Design the turning forearm shell that links a robot's roll gear to its wrist. Datum: the face into which the gear's inner parts are let; forward is toward the wrist.

- **Gear:** ring Ø60, piloted 3 mm deep, sixteen M3 screws from behind on Ø54; then a shaft bearing Ø37 × 7 mm.
- **Neck:** fixed, Ø98, ends 3 mm behind the datum. The seam there should be sheltered from dust and knocks.
- **Index ring:** bore Ø118, 12 mm wide, its rear face 65 mm behind the datum.
- **Wrist:** flange Ø100, 40 mm ahead, with a Ø70 × 4 mm spigot; four M5 screws at R42, 20° to either side of the x axis; Ø5 dowel at R42 on that axis.

The elbow housing begins 103 mm behind. Shafts pass through the middle. Peak bending is below 100 Nm. 200 a year.

The forearm is a bell: a web on the gear, a nose ahead of it for the wrist, and a skirt that reaches back over the neck. The seam then lies 62 mm inside a sleeve that opens away from the work. That shelters it from knocks, but not from all dust: when the forearm points down, the sleeve's mouth faces up, and an open 6 mm gap round the neck would catch what falls. So a felt ring 10 mm wide, 97 mm inside and 110 mm outside, is glued into the mouth before the neck goes in. The neck squeezes it by 0.5 mm all round, so it rubs lightly and closes the gap. The felt is a piece of its own; the program draws only the metal.

All seats share one axis, so I turn it from 6061 round bar; the web reaches in to a 34 mm hole, and a tube would need a 44 mm wall. The skirt is 122 mm outside and 110 mm inside, with 6 mm of air round the neck. Its last 12 mm are stepped down to 118.08 mm, and the index ring is pressed on there.

The web is 14 mm thick. It holds the gear's 3 mm pilot, the 7 mm bearing seat and a 4 mm shoulder ahead of it, and the M3 threads run through it. Ahead, the outside curves in to 100 mm to meet the wrist's flange. The nose keeps a 15 mm wall round its 70 mm bore, which gives the M5 screws and the dowel full metal.

The part in CadQuery (millimetres):

```python
"""Forearm. A bell over the neck, screwed to the roll gear's circular spline; its nose carries the wrist.
The brief's datum is at z = 163, and +z points to the wrist. The gear stands the other way up, with its own z = 0 at 154."""

import math
import cadquery as cq

LEAD = 0.5
PRESS = 0.04
SLIP = 0.03
PITCH = {3: 0.5, 4: 0.7, 5: 0.8, 6: 1, 8: 1.25, 10: 1.5, 12: 1.75}


class Bearing:
    """A ball bearing, pressed on a journal ground to k5. Its outer ring is a slip fit: bonded where it locates the shaft, free under a wave washer where it floats."""

    def __init__(self, d, outside, w):
        self.d, self.outside, self.w = d, outside, w

    seat = property(lambda b: round(b.outside + SLIP, 2))


B6805 = Bearing(25, 37, 7)


class Gear:
    """A hat-type strain wave gear in its crossed roller bearing. z = 0 lies between circular spline and inner ring; the input is at +z."""

    def __init__(self, m, spline, spline_circle, spline_w, bearing):
        self.m, self.spline, self.spline_circle = m, spline, spline_circle
        self.spline_w, self.bearing = spline_w, bearing

    spline_count, pilot = 16, 3
    spline_recess = property(lambda g: round(g.spline + SLIP, 2))
    output_face = property(lambda g: g.pilot - g.spline_w)


G4 = Gear(3, 60, 54, 12, B6805)
FOREARM_D = 122
FOREARM_Z0 = 98
FOREARM_DOME = 168
FOREARM_Z1 = 203
FOREARM_NOSE = 100
RING_W = 12
GEAR4_Z = 154
FOREARM_BORE = 110
WRIST_PILOT = 70
WRIST_CIRCLE = 84
RING_SEAT = 118


def polar(r, turn):
    return r * math.cos(math.radians(turn)), r * math.sin(math.radians(turn))


def four(x, y):
    return [(x, y), (-x, y), (-x, -y), (x, -y)]


WRIST_SCREWS, WRIST_PIN = four(*polar(WRIST_CIRCLE / 2, 20)), (WRIST_CIRCLE / 2, 0)
FOREARM_WEB = GEAR4_Z - G4.output_face

r, ring, b = FOREARM_D / 2, FOREARM_Z0 + RING_W, G4.bearing
recess = FOREARM_WEB + G4.pilot
seat = recess + b.w

# The dome's shoulder is rounded between the cylinder and the cone
shoulder, shoulder_r = FOREARM_DOME + 12, 45
slope = math.atan2(r - FOREARM_NOSE / 2, FOREARM_Z1 - shoulder)
back = shoulder_r * math.tan(slope / 2)

# A felt ring, 97 x 110 and 10 wide, is glued into the mouth from FOREARM_Z0 on; it is a piece of its own
forearm = (
    cq.Workplane("XZ")
    .moveTo(FOREARM_BORE / 2, FOREARM_Z0)
    .lineTo(RING_SEAT / 2 - LEAD, FOREARM_Z0)
    .lineTo(RING_SEAT / 2 + PRESS, FOREARM_Z0 + LEAD)
    .lineTo(RING_SEAT / 2 + PRESS, ring)
    .lineTo(r, ring)
    .lineTo(r, shoulder - back)
    .tangentArcPoint((r - back * math.sin(slope), shoulder + back * math.cos(slope)), relative=False)
    .lineTo(FOREARM_NOSE / 2, FOREARM_Z1)
    # Wrist pilot
    .lineTo(WRIST_PILOT / 2 + LEAD, FOREARM_Z1)
    .lineTo(WRIST_PILOT / 2, FOREARM_Z1 - LEAD)
    .lineTo(WRIST_PILOT / 2, seat + 4)
    .lineTo(b.outside / 2 - 1.5, seat + 4)
    .lineTo(b.outside / 2 - 1.5, seat)
    # Bearing seat and spline recess, with a lead-in to each
    .lineTo(b.seat / 2, seat)
    .lineTo(b.seat / 2, recess + LEAD)
    .lineTo(b.seat / 2 + LEAD, recess)
    .lineTo(G4.spline_recess / 2, recess)
    .lineTo(G4.spline_recess / 2, FOREARM_WEB + LEAD)
    .lineTo(G4.spline_recess / 2 + LEAD, FOREARM_WEB)
    .lineTo(FOREARM_BORE / 2, FOREARM_WEB)
    .close()
    .revolve(360, (0, 0), (0, 1))
)

spline_screws = (
    cq.Workplane("XY", origin=(0, 0, recess))
    .polarArray(G4.spline_circle / 2, 0, 360, G4.spline_count)
    .circle(G4.m / 2)
    .extrude(b.w + 4)
)
forearm = forearm.cut(spline_screws)

# Blind threads for M5 screws that go in by bite
m, bite = 5, 8
forearm = (
    forearm.faces(">Z").workplane(origin=(0, 0, 0))
    .pushPoints(WRIST_SCREWS)
    .cboreHole(round(m - PITCH[m], 1), m, bite + 1.5 * PITCH[m], bite + 3.5 * PITCH[m])
)
forearm = (
    forearm.faces(">Z").workplane(origin=(0, 0, 0))
    .pushPoints([WRIST_PIN])
    .hole(5, 10)
)

result = forearm
```
